Sliding in a honed 12 mm bore, the spool of a size 6 valve joins P to A and B to T at one end of its 3 mm stroke, and P to B and A to T at the other, up to 10,000 times an hour. It switches 60 L/min of filtered oil (860 kg/m³) at 315 bar and may leak 0.5 L/min from P to T. From the bore's middle, chamber P reaches ±2.5 mm, A and B lie at 5.75 to 13.25 mm on either side, the tank chambers at 16.5 to 21.5 mm, and the bore ends at 26 mm; at mid-stroke a 4 mm push pin meets one end at 37.5 mm, inside an 8 mm hole, and a 15 mm washer with an 8 mm hole brings 27 N of return spring to the other end at 28 mm, for 20,000 valves a year.

Flow force decides the shape. At mid-stroke two edges share 315 bar, so the jet runs at √(2 × 15.75 MPa / 860 kg/m³) = 191 m/s, and a plain edge would close with 860 × 0.001 × 191 × cos 69° = 59 N against the spring's 27 N. A cove of 1.5 mm radius therefore undercuts each pump edge, and a ramp 5.5 mm long at 24° behind each tank edge takes some force back.

The 7.5 mm lands match chambers A and B at mid-stroke, so each end position opens one edge and covers the other by 1.5 mm. The 7.3 mm pump neck leaves 71 mm² for oil, more than the 57 mm² opening.

The spool is turned in 100Cr6, hardened against wear of its edges, and ground 10 to 14 µm under its bore to limit leakage. Vee grooves 0.25 mm deep balance the pressure round it. Both ends are alike, so it cannot go in backwards.

CAD program (OpenSCAD, mm):

```openscad
// Spool.

$fn = 96;

EDGE = 0.3;  // chamfer on turned ends
STROKE = 3;
BODY_L = 64;
BORE = 12;
CHAMBER_W = 5;
CHAMBER_PITCH = 9.5;
METER_W = 7.5;
POCKET_DEEP = 6;
END = BODY_L / 2;
SHOULDER = END - POCKET_DEEP;
TANK_X = 2 * CHAMBER_PITCH;
SPOOL_D = BORE - 0.012;  // graded 0.010 to 0.014 under its honed bore, which the mounting screws pull oval
NECK_D = 7;
NECK_R = 1.5;
STEM_L = 9.5;
STEM_R = 0.5;
OVERLAP = STROKE / 2;  // by which a closed edge is covered at either end of the stroke
END_ROOM = 0.5;  // left between washer and bore end, and between spool and the mouth of the 8 mm hole, when the spring has pushed the spool home
SPOOL_END = SHOULDER + OVERLAP + END_ROOM;
LAND_IN = CHAMBER_PITCH - METER_W / 2;
LAND_OUT = CHAMBER_PITCH + METER_W / 2;
GUIDE_X = TANK_X + CHAMBER_W / 2;
RAMP_L = 5.5;
PUMP_NECK_D = 7.3;
COVE_X = LAND_IN - sqrt(pow(NECK_R, 2) - pow((SPOOL_D - PUMP_NECK_D) / 2 - NECK_R, 2));
BALANCE_AT = [LAND_IN + OVERLAP / 2, LAND_OUT - OVERLAP / 2, (GUIDE_X + SHOULDER) / 2];
BALANCE_DEEP = 0.25;  // 60 degree vee

r = SPOOL_D / 2;

module blank() {
    tip = SPOOL_END + STEM_L;
    polygon(concat(
        [[0, 0], [r, 0], [r, SPOOL_END - EDGE], [r - EDGE, SPOOL_END]],
        [for (a = [270:-5:180])
            [NECK_D / 2 + STEM_R + STEM_R * cos(a), SPOOL_END + STEM_R + STEM_R * sin(a)]],
        [[NECK_D / 2, tip - EDGE], [NECK_D / 2 - EDGE, tip], [0, tip]]
    ));
}

module grooves() {
    // tank neck with its ramp, which runs on past the skin
    offset(r = NECK_R) offset(delta = -NECK_R)
        polygon([
            [NECK_D / 2, LAND_OUT],
            [BORE, LAND_OUT],
            [BORE, GUIDE_X + RAMP_L * (BORE - r) / (r - NECK_D / 2)],
            [NECK_D / 2, GUIDE_X - RAMP_L]
        ]);
    // pump neck with its coves
    hull()
        for (z = [-COVE_X, COVE_X])
            translate([PUMP_NECK_D / 2 + NECK_R, z]) circle(NECK_R);
    for (z = BALANCE_AT)
        translate([r, z]) rotate(180) circle(BALANCE_DEEP, $fn = 3);
}

module half_profile() {
    difference() {
        blank();
        grooves();
    }
}

rotate_extrude() {
    half_profile();
    mirror([0, 1]) half_profile();
}
```
